- Job: lengthwise member at the side of a field robot's bolted body; it ties a front cross rail to a rear one and holds two posts.
- Datum: the middle of its length.
- Rails: 30 x 30 profile with slot 8. Their facing sides stand at ±405 mm, and each holds the head of an M8 button screw behind its slot's lips.
- Posts: 30 mm square, standing on one face at ±140 mm. Each has an M8 button screw in its end, whose head must be held and turned with a 5 mm key.
- Load: up to 100 N from each post.
- Outdoors, with dew and mud.
- Panels and brackets must be attachable anywhere along it.
- 40 a year.

The member has to fit between two rails, hold two posts and take fittings anywhere. Slotted 30 x 30 profile in 6063-T6 does all three, and is sawn to 810 mm.

Its 6.8 mm core is the tapping size for M8, so both ends are threaded 22 mm deep for the rails' screws. The posts' screw heads slide into the slot behind its 2 mm lips. A 7 mm hole right through at ±140 mm lets the key reach them from the far side. It lies within the 8.2 mm slot, so the outer lips, which carry the bending, stay whole.

Two loads of 100 N, each 265 mm from an end, give 26.5 N m. With about 27,500 mm⁴ that is some 15 MPa. The holes are drilled in a jig, and the piece is anodised against the weather.

The model, in build123d:

```python
"""Stringer."""

from build123d import *

PROFILE, SLOT, LIP, SLOT_DEPTH, CAVITY, CORE = 30, 8.2, 2, 9, 16.5, 6.8
BAY = 280
STRINGER_L = 3 * BAY - PROFILE
KEY_HOLE, END_THREAD = 7, 22  # the key reaches each end screw through the crossing profile
UP = (0, 0, 1)
RIGHT = (1, 0, 0)
FAR = (0, 1, 0)
BOTTOM = (Align.CENTER, Align.CENTER, Align.MIN)
CUT = Mode.SUBTRACT


def at(x, y, z, normal=UP, along=None):
    """A place whose z axis is normal and whose x axis is along."""
    along = along or (FAR if abs(Vector(normal).X) > 0.99 else RIGHT)
    return Location(Plane((x, y, z), along, normal))


def outline(*corners, on=Plane.XY):
    """A closed sketch through corners (u, v). A third number rounds that corner, or chamfers it if negative."""
    with BuildSketch(on) as sketch:
        Polygon(*[corner[:2] for corner in corners], align=None)
        for u, v, size in (corner for corner in corners if len(corner) > 2):
            vertex = sketch.vertices().sort_by_distance((u, v, 0))[0]
            fillet(vertex, size) if size > 0 else chamfer(vertex, -size)
    return sketch.sketch


def drill(places, d, depth, point=False):
    """Holes that enter at each place against its z axis; point leaves the drill's cone under them."""
    with Locations(*places):
        Cylinder(d / 2, depth, align=(Align.CENTER, Align.CENTER, Align.MAX), mode=CUT)
    if point:
        with Locations(*[place * Pos(0, 0, -depth) * Rot(180, 0, 0) for place in places]):
            Cone(d / 2, 0, 0.3 * d, align=BOTTOM, mode=CUT)


def slotted_section():
    """The 30 series profile."""
    face, floor, shoulder = PROFILE / 2, PROFILE / 2 - SLOT_DEPTH, 9.8
    half = [(SLOT / 2, face), (SLOT / 2, face - LIP), (CAVITY / 2, face - LIP), (CAVITY / 2, shoulder), (CAVITY / 2 - shoulder + floor, floor)]
    slot = outline(*half, *[(-u, v) for u, v in reversed(half)])
    with BuildSketch() as section:
        RectangleRounded(PROFILE, PROFILE, 2)
        add([Rot(0, 0, turn) * slot for turn in (-90, 0, 90, 180)], mode=CUT)
        Circle(CORE / 2, mode=CUT)
        with GridLocations(23.2, 23.2, 2, 2):
            Circle(2.1, mode=CUT)
    return section.sketch


STRINGER_KEY_HOLES = [at(0, s * BAY / 2, PROFILE / 2) for s in (-1, 1)]
STRINGER_ENDS = [at(0, s * STRINGER_L / 2, 0, (0, s, 0)) for s in (-1, 1)]

with BuildPart() as stringer:
    extrude(Plane.XZ * slotted_section(), STRINGER_L / 2, both=True)
    drill(STRINGER_ENDS, 8, END_THREAD)
    drill(STRINGER_KEY_HOLES, KEY_HOLE, PROFILE)

result = stringer.part
```
